Design the body that carries four swinging buckets on a centrifuge's drive hub at 5,000 rpm. Heights are from its underside.
- **Hub:** cone 52 to 40 mm over 30 mm, then plain to 75 mm. Two 6 mm drive pins press 12 mm into the roof, 14 mm off the axis.
- **Pivot pins:** four, 46.05 mm across, level, square to the radius, 45° from the buckets, 160 mm out and 89 mm up. Each pulls 266 kN outward with four like loads; two full cups beside two empty ones may run at 4,300 rpm at most. A 10 mm dowel and M12 set screw enter each from outside, 40° below level.
- **Buckets:** each sweeps 156 mm wide beyond 107 mm radius, 142 mm at 89 mm, and reaches in to 49 mm.
- **Collar:** M24 x 1.5, seat 125 mm up; a 16 mm stem passes through.
- **Windshield:** four M6 underneath, 38 mm out, in line with the pins.
- **Wall brackets:** seats 77 mm up, M6 210 mm out, 23 mm either side of each arm's centreline.

300 a year.

The pull of the pins sets the arms, and low mass matters because the arms also pull on themselves. I choose 7075-T6, forged as a star so that little metal is cut away, then milled all over, anodised and balanced.

Between the bays each arm narrows to a neck 23.3 mm wide and 76 mm high: 266,000 / (23.3 x 76) = 150 MPa, before the arm's own mass. That is for four like loads; unlike ones also bend the necks sideways, hence their lower speed. The arms run from 49 to 125 mm up, so their middle is 2 mm below the pins and the pull hardly bends them. The bays have upright walls, with R25 and R66 corners that a long cutter can reach.

A notch in each arm's end leaves the ledge for the bracket and 8 mm of wall outside the pin's bore. The 46 mm bore is 0.05 mm tight on the pin; warming by 80 °C opens it by about 0.09 mm for assembly. Most other edges are rounded at R2.

The model, in FreeCAD:

```python
"""Yoke. Z runs up the spin axis, and the underside is at Z = 53."""

import math
import FreeCAD as App
import Part
from FreeCAD import Vector

PIVOT_Z = 142
STATIONS = (270, 180, 90, 0)
ARMS = (45, 135, 225, 315)
SHIELD_T = 3
CENTRE_Z = 50
YOKE_R, YOKE_TOP, YOKE_BOTTOM, YOKE_ROUND = 218.5, 178, CENTRE_Z + SHIELD_T, 2
BAY_HALF, BAY_SKEW, BAY_R, BAY_CORNER = 80, 16.5, 66, 25
NOTCH_APEX, NOTCH_ANGLE, NOTCH_R, NOTCH_ROUND, LEDGE_Z = 186, 19, 90, 6, 130
LEDGE_CHAMFER, LEDGE_ARC = 0.5, 34
BEVEL_X, BEVEL_SKEW, BEVEL_SLOPE = 172, 18, 44
HUB_R, ARM_FROM, ARM_Z, ARM_BLEND, ARM_HEEL = 50, 75, 102, 60, 6  # the arms lie evenly about the pivots, so that their pull doesn't bend the necks
DRIVE_MOUTH, DRIVE_CHAMFER, DRIVE_D, DRIVE_CONE, DRIVE_ROOF = 52, 0.8, 40, 30, 128
DRIVE_PIN_HOLE = 5.98
DRIVE_PIN_R = 14
DRIVE_PIN_IN = 12
HUB_SCREW_R, LEDGE_SCREW_R, LEDGE_SCREW_Y, M6_TAP, M6_DRILL = 38, 210, 23, 15, 19
STEM_CLEAR, COLLAR_TAP, COLLAR_DRILL = 17, 30, 33
PIN_BORE = 46
PIN_R = 160
DOWEL_D, DOWEL_L, DOWEL_SLANT = 10, 28, 40
GRUB_D, GRUB_CORE, GRUB_L, GRUB_FACE, GRUB_TAP, GRUB_DRILL, GRUB_SPOT, SPOT_DEPTH = 12, 10.2, 12, 51, 15, 18, 14, 20
SPIGOT_D = 24
PITCH = 1.5
FAR = 300

ORIGIN, X, Y, Z = Vector(0, 0, 0), Vector(1, 0, 0), Vector(0, 1, 0), Vector(0, 0, 1)


def slope(angle):
    return math.tan(math.radians(angle))


def place(x, y, z, axis=Z, angle=0):
    return App.Placement(Vector(x, y, z), App.Rotation(axis, angle))


def turn(angle):
    return place(0, 0, 0, Z, angle)


DOWEL_WAY = place(0, 0, 0, Y, 90 + DOWEL_SLANT)
HUB_SCREWS = [turn(arm) * place(HUB_SCREW_R, 0, CENTRE_Z, X, 180) for arm in ARMS]
LEDGE_SCREWS = [turn(arm) * place(LEDGE_SCREW_R, side * LEDGE_SCREW_Y, LEDGE_Z) for arm in ARMS for side in (-1, 1)]
PIVOT_PINS = [turn(arm) * place(PIN_R, 0, PIVOT_Z, X, 90) for arm in ARMS]
GRUBS = [turn(arm) * place(PIN_R, 0, PIVOT_Z) * DOWEL_WAY * place(0, 0, GRUB_FACE) for arm in ARMS]
DRIVE_PINS = [turn(arm) * place(DRIVE_PIN_R, 0, DRIVE_ROOF, X, 180) for arm in ARMS[::2]]
BAY = [(FAR, BAY_HALF, 0), (BAY_HALF + BAY_SKEW, BAY_HALF, BAY_CORNER), (BAY_SKEW, 0, BAY_R),
       (BAY_HALF + BAY_SKEW, -BAY_HALF, BAY_CORNER), (FAR, -BAY_HALF, 0)]
NOTCH = [(NOTCH_APEX + 100 * slope(NOTCH_ANGLE), 100, 0), (NOTCH_APEX, 0, NOTCH_R),
         (NOTCH_APEX + 100 * slope(NOTCH_ANGLE), -100, 0), (FAR, -100, 0), (FAR, 100, 0)]


def rounded(corners):
    """A face in XY from corners given as (x, y, radius)."""
    points = [Vector(x, y, 0) for x, y, r in corners]
    bends = []
    for i, (x, y, r) in enumerate(corners):
        p = points[i]
        if not r:
            bends.append((p,))
            continue
        back = (points[i - 1] - p).normalize()
        ahead = (points[(i + 1) % len(points)] - p).normalize()
        half = back.getAngle(ahead) / 2
        reach = r / math.tan(half)
        inward = (back + ahead).normalize()
        bends.append((p + back * reach, p + inward * (r / math.sin(half) - r), p + ahead * reach))
    edges = []
    for i, bend in enumerate(bends):
        edges.append(Part.LineSegment(bends[i - 1][-1], bend[0]).toShape())
        if len(bend) == 3:
            edges.append(Part.Arc(*bend).toShape())
    return Part.Face(Part.Wire(edges))


def profile(points):
    """A face in the XZ plane from (x, z) points."""
    corners = [Vector(x, 0, z) for x, z in points]
    return Part.Face(Part.makePolygon(corners + corners[:1]))


def around(shape, angles):
    return [shape.rotated(ORIGIN, Z, a) for a in angles]


def cylinders(places, radius, z0, z1):
    """A cylinder from z0 to z1 in the frame of each place."""
    return [Part.makeCylinder(radius, z1 - z0, Vector(0, 0, z0)).transformed(p.toMatrix()) for p in places]


def leaning(x, y, z, heading, tilt):
    """A placement whose normal leans from +Z toward the heading."""
    return App.Placement(Vector(x, y, z), App.Rotation(Z, heading) * App.Rotation(Y, tilt))


BEVELS = [turn(a) * leaning(BEVEL_X, side * BAY_HALF, YOKE_TOP, side * BEVEL_SKEW, BEVEL_SLOPE) for a in STATIONS for side in (-1, 1)]
YOKE = [(0, YOKE_BOTTOM, 0), (HUB_R, YOKE_BOTTOM, 0), (ARM_FROM, ARM_Z, ARM_BLEND), (YOKE_R, ARM_Z, ARM_HEEL), (YOKE_R, YOKE_TOP, 0), (0, YOKE_TOP, 0)]

bay = rounded(BAY).extrude(Vector(0, 0, FAR))
notch = rounded(NOTCH).translated(Vector(0, 0, LEDGE_Z)).extrude(Vector(0, 0, FAR - LEDGE_Z))
section = rounded(YOKE).rotated(ORIGIN, X, 90)

yoke = section.revolve(ORIGIN, Z, 360)
yoke = yoke.cut(around(notch, ARMS))

# the top edges of the notches, without the rim
notch_edges = []
for e in yoke.Edges:
    middle = e.valueAt((e.FirstParameter + e.LastParameter) / 2)
    if e.CenterOfMass.z > YOKE_TOP - 0.1 and math.hypot(middle.x, middle.y) < YOKE_R - 1:
        notch_edges.append(e)
yoke = yoke.makeFillet(NOTCH_ROUND, notch_edges)

yoke = yoke.cut(around(bay, STATIONS))
for bevel in BEVELS:
    above = Part.makeBox(2 * FAR, 2 * FAR, FAR, Vector(-FAR, -FAR, 0))
    yoke = yoke.cut(above.transformed(bevel.toMatrix()))

# all edges but those of the ledges
yoke = yoke.makeFillet(YOKE_ROUND, [e for e in yoke.Edges if abs(e.CenterOfMass.z - LEDGE_Z) > 0.1])

ledge_chamfer = profile([(YOKE_R - 2 * LEDGE_CHAMFER, LEDGE_Z + LEDGE_CHAMFER),
                         (YOKE_R + LEDGE_CHAMFER, LEDGE_Z - 2 * LEDGE_CHAMFER),
                         (YOKE_R + LEDGE_CHAMFER, LEDGE_Z + LEDGE_CHAMFER)]).revolve(ORIGIN, Z, LEDGE_ARC)
yoke = yoke.cut(around(ledge_chamfer, [arm - LEDGE_ARC / 2 for arm in ARMS]))

drive = profile([(0, YOKE_BOTTOM), (DRIVE_MOUTH / 2 + DRIVE_CHAMFER, YOKE_BOTTOM), (DRIVE_MOUTH / 2, YOKE_BOTTOM + DRIVE_CHAMFER),
                 (DRIVE_D / 2, YOKE_BOTTOM + DRIVE_CONE), (DRIVE_D / 2, DRIVE_ROOF),
                 (STEM_CLEAR / 2, DRIVE_ROOF), (STEM_CLEAR / 2, YOKE_TOP), (0, YOKE_TOP)])
yoke = yoke.cut(drive.revolve(ORIGIN, Z, 360))

yoke = yoke.cut(cylinders(PIVOT_PINS, PIN_BORE / 2, -BAY_HALF, BAY_HALF))

yoke = yoke.cut(cylinders(GRUBS, GRUB_SPOT / 2, 0, SPOT_DEPTH))
yoke = yoke.cut(cylinders(GRUBS, GRUB_D / 2, -GRUB_TAP, 0))  # M12
yoke = yoke.cut(cylinders(GRUBS, GRUB_CORE / 2, -GRUB_DRILL, 0))
yoke = yoke.cut(cylinders(GRUBS, DOWEL_D / 2, -(GRUB_L + DOWEL_L), 0))

yoke = yoke.cut(cylinders(DRIVE_PINS, DRIVE_PIN_HOLE / 2, -DRIVE_PIN_IN, 0))

screws = LEDGE_SCREWS + [p * place(0, 0, -SHIELD_T) for p in HUB_SCREWS]
yoke = yoke.cut(cylinders(screws, 3, -M6_TAP, 0))  # M6
yoke = yoke.cut(cylinders(screws, 2.5, -M6_DRILL, 0))

collar = [place(0, 0, YOKE_TOP)]
yoke = yoke.cut(cylinders(collar, SPIGOT_D / 2, -COLLAR_TAP, 0))  # M24 x 1.5
yoke = yoke.cut(cylinders(collar, (SPIGOT_D - PITCH) / 2, -COLLAR_DRILL, 0))

result = yoke.removeSplitter()
Part.show(result)
```
